We need the part that closes the gear end of a small servo, 510,000 a year. Origin on the output axis, x toward the tail, z along the output.

The case below ends at z 4.4, spans x −9 to 27 and y ±10, and has a 0.85 mm lip that enters yours. Four 1.6 mm screws come up at x −7 and 25, y ±8; bracket ears rest on those corners at z 12.2. Under an ear the screw from below ends at z 7.9, and a short 1.6 mm screw through the ear comes down the same hole to z 8.5. Between the ears a bracket's rim laps 0.65 mm over the long side. The output's flanged bearing is 8 mm outside, z 10.2 to 12.2, its flange 9.2 x 0.6 at the low end. Three fixed pins end at z 13.2: 1.5 mm at (9.09, −1.44), 1 mm at (17.31, −2.16) and (21.74, 2.77). Gears reach z 10.2.

A hub of 4.8 mm radius turns above z 12.4; a yoke passes at z 15. In a fall the thick pin takes 190 N at z 8.8 and 50 N at z 5.9; its other end sits at z 1.1 to 3.2. Grease must stay in.

The pins decide this part: they must stand firm in a thin lid. Glass-filled nylon, PA6-GF30, is stiff enough and moulds seats and bosses in one shot.

Under the hub the outside stays at z 12.2. From x 6.5 to the tail it rises to 14.2, still clear of the yoke, and that gives the pins their depth. Each stands 2.9 mm deep in a blind boss with 1 mm of floor behind it, so no grease gets out. The upper seat takes about 150 of the 240 N. The bore's 0.3 mm lead-in and the pin's 0.15 mm chamfer leave 2.45 mm to bear it: 150 / (1.5 x 2.45) = 41 MPa. The bores are 0.03 mm over the pins, for a drop of cyanoacrylate; retaining compound sets against metal and holds poorly on nylon.

The bearing presses into a 7.96 mm bore from inside, and its flange stops on the ceiling at z 10.8. Walls are 1.05 mm, and 1 mm round the raised part. The raised part is cut away at the tail corners for the bracket ears. Screw holes are 1.3 mm, for threads formed by the screws.

CAD program (build123d, mm):

```python
"""Servo top."""

import math
from collections import namedtuple
from build123d import *

DRAFT = 0.7  # degrees
NOSE, TAIL, SERVO_HALF, SERVO_R = 9, 27, 10, 2
TOP_FACE = 12.2
TOP_BACK = 14.2
STEP_X = 6.5  # the top is raised from here to the tail
NOTCH, RIM = 4.3, 0.85
SCREW_IN = 2
NOSE_SCREW, TAIL_SCREW, SCREW_Y = SCREW_IN - NOSE, TAIL - SCREW_IN, SERVO_HALF - SCREW_IN
CORNERS = [(x, s * SCREW_Y) for x in (NOSE_SCREW, TAIL_SCREW) for s in (1, -1)]
CASE_WALL = 1.05
DECK_TOP = 4.4
CEILING = 10.8
CASE_PILOT = 1.3
CASE_FILLET, ROOM_R, ROOT_R = 0.5, 0.7, 0.3  # inside the case: along floors, up the corners, at the roots of bosses
Stage = namedtuple("Stage", "module pinion wheel shift")
STAGES = [Stage(0.25, 8, 29, 0.4), Stage(0.25, 10, 43, 0.4), Stage(0.3, 9, 46, 0.4), Stage(0.4, 9, 37, 0.4)]
CENTRES = [s.module * (s.pinion + s.wheel) / 2 for s in STAGES]
MAIN_ANGLE = -9
SECOND_ANGLE = -5
FIRST_ANGLE = 48
MAIN_PIN = Vector(CENTRES[3], 0).rotate(Axis.Z, MAIN_ANGLE)
SECOND_PIN = MAIN_PIN + Vector(CENTRES[2], 0).rotate(Axis.Z, SECOND_ANGLE)
FIRST_PIN = SECOND_PIN + Vector(CENTRES[1], 0).rotate(Axis.Z, FIRST_ANGLE)
MAIN_PIN_D = 1.5
SECOND_PIN_D = 1
PIN_TOP = 13.2
PRESS = 0.04
GLUED = 0.03
END_FLOAT = 0.15
LEAD_IN = 0.3
GEAR_TOP = 10.2
PIN_BOSS = GEAR_TOP + END_FLOAT - 0.05
TOP_BEARING = (5, 8, 2)


def point(a, b, level, axis):
    return Vector(*{"z": (a, b, level), "x": (level, a, b), "y": (a, level, b)}[axis])


def box(a0, a1, b0, b1, r=0):
    return [(a0, b0, r), (a1, b0, r), (a1, b1, r), (a0, b1, r)]


def lengthwise(side):
    """The corners of an outline that is symmetric in its second coordinate."""
    return [*side, *((x, -y, r) for x, y, r in reversed(side))]


def bends_of(corners):
    """For each corner: its place, its radius, the ways in and out, and the angle that the outline turns by."""
    spots = [Vector(*c[:2]) for c in corners]
    for k, (spot, corner) in enumerate(zip(spots, corners)):
        into, out = (spot - spots[k - 1]).normalized(), (spots[(k + 1) % len(spots)] - spot).normalized()
        yield spot, corner[2] if len(corner) > 2 else 0, into, out, math.atan2(into.cross(out).Z, into.dot(out))


def inset(corners, by):
    bends = list(bends_of(corners))
    hand = math.copysign(1, sum(b[4] for b in bends))
    moved = []
    for spot, r, into, out, turn in bends:
        spot += Vector(0, 0, hand).cross(into + out) * (by / (1 + into.dot(out)))
        moved.append((spot.X, spot.Y, r and max(r - by * math.copysign(1, turn * hand), 0.2)))
    return moved


def outline(corners, level=0, axis="z"):
    """A sketch through corners (a, b, radius), square to an axis."""
    arcs = []
    for spot, r, into, out, turn in bends_of(corners):
        run, sag = r * math.tan(abs(turn) / 2), r / math.cos(turn / 2) - r
        spots = [spot - into * run, spot + (out - into).normalized() * sag, spot + out * run] if r else [spot]
        arcs.append([point(p.X, p.Y, level, axis) for p in spots])
    edges = []
    for arc, following in zip(arcs, arcs[1:] + arcs[:1]):
        if len(arc) == 3:
            edges.append(Edge.make_three_point_arc(*arc))
        if (following[0] - arc[-1]).length > 1e-6:
            edges.append(Edge.make_line(arc[-1], following[0]))
    return Face(Wire(edges))


def skin(sketches, ruled=False):
    return Solid.make_loft([s.outer_wire() for s in sketches], ruled)


def prism(corners, start, end, draft=0, axis="z"):
    """An outline at start, drawn along an axis to end, where draft has made it smaller."""
    if not draft:
        return Solid.extrude(outline(corners, start, axis), point(0, 0, end - start, axis))
    return skin([outline(corners, start, axis), outline(inset(corners, abs(end - start) * math.tan(math.radians(draft))), end, axis)], ruled=True)


def post(d, start, end, draft=0, axis="z"):
    """The same for a circle; 45 degrees of draft make a lead-in."""
    plane, high = Plane(point(0, 0, start, axis), z_dir=point(0, 0, end - start, axis)), abs(end - start)
    return Solid.make_cone(d / 2, d / 2 - high * math.tan(math.radians(draft)), high, plane) if draft else Solid.make_cylinder(d / 2, high, plane)


def hollow(corners, mouth, floor):
    """A drafted room along z, with a fillet round its floor."""
    room = prism(corners, mouth, floor, DRAFT)
    return room.fillet(CASE_FILLET, room.faces().sort_by(Axis.Z)[-1 if floor > mouth else 0].edges())


def boss(d, root, end, r=ROOT_R):
    """A drafted post along z, with a fillet at its root."""
    sunk, tip = root - math.copysign(r, end - root), d / 2 - abs(end - root) * math.tan(math.radians(DRAFT))
    return Solid.revolve(outline([(0, sunk), (d / 2 + r, sunk), (d / 2 + r, root), (d / 2, root, r), (tip, end), (0, end)], 0, "y"), 360, Axis.Z)


class Prism(BasePartObject):
    def __init__(self, *sizes, mode=Mode.ADD, **more):
        super().__init__(prism(*sizes, **more), mode=mode)


class Post(BasePartObject):
    def __init__(self, *sizes, mode=Mode.ADD, **more):
        super().__init__(post(*sizes, **more), mode=mode)


CUT = Mode.SUBTRACT


def lead_in(d, mouth, way, deep=LEAD_IN):
    """The chamfer of a bore that runs from its mouth along z, up (way 1) or down."""
    return Post(d + 2 * deep, mouth, mouth + way * deep, 45, mode=CUT)


CASE = box(-NOSE, TAIL, -SERVO_HALF, SERVO_HALF, SERVO_R)


def case_room(r=ROOM_R):
    """A rectangle whose corners are filled by the screws' posts, which meet its sides with a radius."""
    x0, x1, half = CASE_WALL - NOSE, TAIL - CASE_WALL, SERVO_HALF - CASE_WALL
    post_x0, post_x1, post_y = NOSE_SCREW + SERVO_R, TAIL_SCREW - SERVO_R, SCREW_Y - SERVO_R
    return lengthwise([(x0, post_y, r), (post_x0, post_y, SERVO_R), (post_x0, half, r), (post_x1, half, r), (post_x1, post_y, SERVO_R), (x1, post_y, r)])


CASE_ROOM = case_room()


def raised(step):
    """The raised part of a cover leaves room for the hub, and for the brackets' ears and rims."""
    return lengthwise([(step, SERVO_HALF - RIM, 1.5), (TAIL - NOTCH, SERVO_HALF - RIM, 0), (TAIL - NOTCH, SERVO_HALF - NOTCH, 2.2), (TAIL - 0.3, SERVO_HALF - NOTCH, 0)])


def raised_room(step, wall):
    """Inside the raised part, with every corner round."""
    return [(x, y, 2.7 if r > SERVO_R else ROOM_R) for x, y, r in inset(raised(step), wall)]


TOP_RAISED = raised(STEP_X)
PINS = [(MAIN_PIN, MAIN_PIN_D), (SECOND_PIN, SECOND_PIN_D), (FIRST_PIN, SECOND_PIN_D)]

roof = TOP_BACK - 1
with BuildPart() as top:
    Prism(CASE, DECK_TOP, TOP_FACE, DRAFT)
    Prism(TOP_RAISED, TOP_FACE, TOP_BACK, DRAFT)
    add(hollow(CASE_ROOM, DECK_TOP, CEILING), mode=CUT)
    add(hollow(raised_room(STEP_X, 1), CEILING - CASE_FILLET, roof), mode=CUT)
    Post(TOP_BEARING[1] - PRESS, CEILING, TOP_FACE, mode=CUT)
    lead_in(TOP_BEARING[1], CEILING, 1)
    for at, d in PINS:  # each pin stands on the floor of its boss, in a drop of cyanoacrylate
        with Locations(at):
            add(boss(d + 2.4, roof, PIN_BOSS))
            Post(d + GLUED, PIN_BOSS, PIN_TOP, mode=CUT)
            lead_in(d + GLUED, PIN_BOSS, 1)
    with Locations(*CORNERS):
        Post(CASE_PILOT, DECK_TOP, TOP_FACE, mode=CUT)
        lead_in(CASE_PILOT, DECK_TOP, 1)

result = top.part
```
